A worm-driven ring turns a crane's vacuum frame. This piece joins the ring to the frame's upright 50 mm square tube, which crosses its middle. Datum: ring centre; x across, y up.

- Ring face: 100 mm inside and 180 mm outside diameter. M12 threads at (±55, ±45), a 10 mm dowel at (65, 0).
- The frame must sit centred on the ring.
- The fixed drum round the ring is 280 mm across, its face 8 mm behind the ring's.
- Rotation must end at 95° either way from upright. Two fixed screw heads, 18 mm across, stand on a 120 mm radius at ±106.5° from +x and reach 4 mm in front of the ring's face.
- The drive can push against a stop with 900 N m.
- The frame with its glass weighs about 275 kg.
- Screws are tightened from the frame's side.
- 20 a year.

The piece is a disc with one nose, cut by laser from 15 mm S355 so that it welds to the frame's tube.

**Seat.** Welding would warp a finished face. The seat is therefore milled afterwards: a ring-shaped recess 3 mm deep and 180.1 mm across, which drops over the ring and centres it. Its inner edge, at 88 mm, clears the ring's bore. The disc's 196 mm leave a rim of 8 mm round the recess.

**Stops.** The nose is 30 mm wide and reaches 134 mm from the centre, past the screw heads. Half the nose and half a head make 24 mm, which is 11.5° at 120 mm radius, so contact comes at 95°. The recess lowers the disc by 3 mm, and nose and heads overlap by 7 mm. At the stop 900 N m gives 7.5 kN, and about 73 MPa at the nose's root.

**Screws.** The 13.5 mm holes lie 30 mm outside the tube's wall, which leaves room for heads and key. The dowel fixes the angle.

The part in CadQuery (millimetres):

```python
"""Adaptor."""

import cadquery as cq

CLEAR = {3: 3.4, 4: 4.5, 5: 5.5, 6: 6.6, 8: 9, 10: 11, 12: 13.5, 16: 18, 20: 22}
DOWEL = 10, 24  # ISO 2338; one clocks each ring of a slewing drive
PILOT, PILOT_PLAY, PILOT_WIDTH = 3, 0.1, 46  # the ring-shaped recess that is milled after welding to seat and centre a slewing ring
ROTATOR_NECK = 180
ADAPTOR_D = 196
ADAPTOR_BOLT = (55, 45)
ADAPTOR_DOWEL = 65
ROTATOR_SEAT_T = 15
NOSE = (134, 30)


def four(x, y):
    return [(x, y), (-x, y), (-x, -y), (x, -y)]


def ring_seat(pilot):
    """The room of a slewing ring's seat, over z = 0."""
    return (
        cq.Workplane("XY")
        .circle((pilot + PILOT_PLAY) / 2)
        .circle(pilot / 2 - PILOT_WIDTH)
        .extrude(PILOT)
    )


nose = (
    cq.Workplane("XY")
    .box(*NOSE, ROTATOR_SEAT_T, centered=(False, True, False))
    .edges("|Z")
    .fillet(3)
)

adaptor = (
    cq.Workplane("XY")
    .circle(ADAPTOR_D / 2)
    .extrude(ROTATOR_SEAT_T)
    .union(nose)
    .cut(ring_seat(ROTATOR_NECK))
    .faces(">Z")
    .workplane(origin=(0, 0, 0))
    .pushPoints(four(*ADAPTOR_BOLT))
    .hole(CLEAR[12])
    .pushPoints([(ADAPTOR_DOWEL, 0)])
    .hole(DOWEL[0])
)

result = adaptor
```
